- White face of a child's removable tablet; display and main board hang from it.
- Datum: tablet centre, at the outside of its back; forward positive.
- Back case: opening 250.3 x 150.3 mm, corners 29, rim at 12. Stand-offs with their tops at 3.5 and 2.5 holes at (±116, ±48) and (±22, ±69.5).
- Display: 214 x 128 x 3, its front at 10, bonded in place. Its cover lens, 211 x 118, stands forward to 11.7.
- Main board: front face at 6.3, with 2 mm holes at (66, ±69.5).
- Camera 4 mm at (0, 71.5). Round home button 15 mm at (116, 0), with a 16.6 flange behind the face. Microphone and speaker behind (-116, 0), over a height of 26.
- Drops from a child's hands, 500 g in all.
- No screws visible from the front.
- 20,000 a year.

Drops decide the material: PC-ABS is tougher than plain ABS and still moulds to a clean white face. The plate is 250 x 150 mm and 1.8 thick. Its front lies at 11.8, 0.2 behind the case's rim, so the rim takes the knocks.

The 211.3 x 118.3 mm opening fits round the cover lens. The plate overlaps the display by 1.35 mm at the sides and 4.85 above and below, which gives the bond its surface. Fences 2.5 mm high and 1.0 thick guide the display in with 0.25 mm to spare on each side. The opening then places it, with 0.15 mm round the lens.

All fixings stand on the back: eight 4.6 mm bosses reach down to the case's stand-offs, and two 4 mm ones carry the main board. The speaker slot is 27 x 2.2 mm. The button's hole is 15.3 mm, smaller than its flange, so the button can't come out. Bosses and fences all point the same way and the openings go straight through, so the mould needs no slides.

Thick roots behind the white face would show as sink marks, and about 60% of the plate's 1.8 mm is the usual limit. The fences are 1.05 mm thick at the plate, 58%; fences of 1.3 mm would be 1.35 there, 75%. The bosses stay over the limit: at the plate the walls of the eight are 1.5 mm, 85%, and those of the two 1.38 mm, 77%. At 60% the eight would have only 0.7 mm of plastic round their 2.2 mm screws instead of 1.2, too little for drops. So the face is moulded with a fine matt texture, which hides the slight sinks that the bosses leave.

The part in CadQuery (millimetres):

```python
"""Tablet frame."""

import math
import cadquery as cq

THIN_RIB = 1.0
RIB_DRAFT = 0.6  # degrees, on ribs, bosses and bores
PLAY = 0.15
SMALL_PILOT = 1.8
SMALL_BOSS = 4.6
TINY_PILOT = 1.4
TINY_BOSS = 4
TABLET_W, TABLET_H, TABLET_CORNER = 260, 160, 34
TABLET_RIM = 5
FACE_T, FACE_TOP = 1.8, 11.8
SCREEN = (211, 118)
CAMERA_Y, CAMERA_D = 71.5, 4
SLOT_X, SLOT = -116, (2.2, 27)
BUTTON_X, BUTTON_D = 116, 15
LCD = (214, 128, 3)
TABLET_SCREWS = [(116, 48), (22, 69.5)]
TABLET_MEET = 3.5
MAIN_BOARD_X = 66
MAIN_BOARD_SCREW = 69.5
MAIN_BOARD_SEAT = 6.3
UNDER_FACE = FACE_TOP - FACE_T


def slope(degrees):
    return math.tan(math.radians(degrees))


def both(places):
    """Each place and its mirror image across X."""
    return [(side * x, *rest) for x, *rest in places for side in (1, -1)]


def four(places):
    """Each place in all four quarters."""
    return [(x, side * y) for x, y in both(places) for side in (1, -1)]


def posts(places, d, z0, z1, draft=RIB_DRAFT):
    """Bosses, pins or holes along Z: d across at z0, and wider by the draft toward z1."""
    high = z1 - z0
    post = cq.Solid.makeCone(d / 2, d / 2 + high * slope(draft), high, cq.Vector(0, 0, z0))
    return cq.Workplane("XY").pushPoints(places).eachpoint(lambda loc: post.moved(loc))


def slabs(places, w, h, z0, z1, draft=RIB_DRAFT):
    """Ribs along Z: w x h at z0, and larger by the draft toward z1."""
    more = (z1 - z0) * slope(draft)
    slab = (
        cq.Workplane("XY", origin=(0, 0, z0))
        .rect(w, h)
        .workplane(offset=z1 - z0)
        .rect(w + 2 * more, h + 2 * more)
        .loft(ruled=True)
        .val()
    )
    return cq.Workplane("XY").pushPoints(places).eachpoint(lambda loc: slab.moved(loc))


def tablet_outline(inset):
    return TABLET_W - 2 * inset, TABLET_H - 2 * inset


outline = (
    cq.Sketch()
    .rect(*tablet_outline(TABLET_RIM))
    .vertices()
    .fillet(TABLET_CORNER - TABLET_RIM)
    .reset()
    .rect(SCREEN[0] + 2 * PLAY, SCREEN[1] + 2 * PLAY, mode="s")
    .push([(0, CAMERA_Y)])
    .circle(CAMERA_D / 2 + 0.1, mode="s")
    .reset()
    .push([(SLOT_X, 0)])
    .slot(SLOT[1] - SLOT[0], SLOT[0], angle=90, mode="s")
    .reset()
    .push([(BUTTON_X, 0)])
    .circle(BUTTON_D / 2 + PLAY, mode="s")
    .reset()
)
# its front has a fine matt texture, which hides the bosses' sinks
frame = cq.Workplane("XY", origin=(0, 0, UNDER_FACE)).placeSketch(outline).extrude(FACE_T)

tablet_screws = four(TABLET_SCREWS)
board_screws = [(MAIN_BOARD_X, MAIN_BOARD_SCREW), (MAIN_BOARD_X, -MAIN_BOARD_SCREW)]
frame = (
    frame.union(posts(tablet_screws, SMALL_BOSS, TABLET_MEET, UNDER_FACE))
    .cut(posts(tablet_screws, SMALL_PILOT, TABLET_MEET, UNDER_FACE, -RIB_DRAFT))
    .union(posts(board_screws, TINY_BOSS, MAIN_BOARD_SEAT, UNDER_FACE))
    .cut(posts(board_screws, TINY_PILOT, MAIN_BOARD_SEAT, UNDER_FACE + 0.4, -RIB_DRAFT))
)

# fences that guide the display in, thin so that the face doesn't sink
fence_x = (LCD[0] + THIN_RIB + 0.5) / 2
fence_y = (LCD[1] + THIN_RIB + 0.5) / 2
frame = frame.union(
    slabs([(0, fence_y), (0, -fence_y)], LCD[0] - 30, THIN_RIB, UNDER_FACE - 2.5, UNDER_FACE)
).union(
    slabs(four([(fence_x, 30)]), THIN_RIB, 22, UNDER_FACE - 2.5, UNDER_FACE)
)

result = frame
```
